All supplies of a robot arm enter through one panel at the back of its base. Measure from the panel's centre.
- It closes a 94 × 162 mm window and is held by six M4 screws at ±53 mm across and -86, 0, +86 mm along.
- Power receptacle: 50.8 mm square flange, four M3 on a 39.7 mm square, barrel 44.5 mm.
- Signal receptacle: 36.5 mm flange, four M3 on 29.4 mm, barrel 32 mm.
- Both must come off the panel with their wires still on.
- Two bulkhead air unions, M12 × 1, with lock nuts.
- Inside: a battery pack 56 × 32 mm with two M3 lugs 66 mm apart, and a 76 × 28 mm circuit board with four M3 on 68 × 20 mm.
- One M4 earth point.
- Users push and pull heavy plugs. Indoors, wiped down. 2,000 a year.

Everything here screws to one flat plate, so I laser-cut it from 3 mm S235, then drill and tap it in a jig. Three millimetres gives an M3 thread six turns, enough to do without nuts behind the receptacles, battery and board. The plate is painted, with threads and earth point masked.

The outline is 118 × 186 mm, which gives a 12 mm rim round the window. The receptacles sit behind the plate, with their barrels through holes of 45 and 32.5 mm and their screws driven from inside. They can then be unscrewed and drawn back with their wires on.

The large power receptacle is low on the centre line, with an air union on either side. The signal receptacle sits above it, off to one side, and leaves room for the earth screw. Battery and board sit above them, where the plate has no large openings.

The part in CadQuery (millimetres):

```python
"""Connector panel."""

import cadquery as cq

CLEARANCE = {3: 3.4, 4: 4.5, 5: 5.5, 6: 6.6, 8: 9}
PANEL_SIZE = (118, 186)
PANEL_T = 3
PANEL_SCREWS = [(u, v) for u in (-53, 53) for v in (-86, 0, 86)]
POWER_RECEPTACLE, POWER_AT = dict(pitch=39.7, barrel_d=44.5), (0, -52)  # MIL-DTL-5015 shell 28
SIGNAL_RECEPTACLE, SIGNAL_AT = dict(pitch=29.4, barrel_d=32), (-26, -6)  # MIL-DTL-26482 shell 20
RECEPTACLES = ((POWER_RECEPTACLE, POWER_AT), (SIGNAL_RECEPTACLE, SIGNAL_AT))
AIR_INLETS = [(-37, -66), (37, -66)]
AIR_THREAD = 12
BATTERY_V = 30
BATTERY_PITCH = 66
BOARD_V = 64
BOARD_PITCH = (68, 20)
EARTH_AT = (20, -12)  # on the panel

panel = (
    cq.Workplane("XY")
    .box(*PANEL_SIZE, PANEL_T, centered=(True, True, False))
    .edges("|Z").fillet(7)
    .faces(">Z").workplane(origin=(0, 0, PANEL_T)).tag("top")
    .pushPoints(PANEL_SCREWS).hole(CLEARANCE[4])
)

# receptacles
for shell, centre in RECEPTACLES:
    panel = (
        panel.workplaneFromTagged("top").pushPoints([centre])
        .hole(shell["barrel_d"] + 0.5)
        .workplaneFromTagged("top").center(*centre)
        .rarray(shell["pitch"], shell["pitch"], 2, 2).hole(3)
    )

# battery and board
panel = (
    panel.workplaneFromTagged("top").center(0, BATTERY_V)
    .rarray(BATTERY_PITCH, 1, 2, 1).hole(3)
    .workplaneFromTagged("top").center(0, BOARD_V)
    .rarray(*BOARD_PITCH, 2, 2).hole(3)
)

# earth screw and air inlets
result = (
    panel.workplaneFromTagged("top").pushPoints([EARTH_AT]).hole(4)
    .workplaneFromTagged("top").pushPoints(AIR_INLETS).hole(AIR_THREAD)
)
```
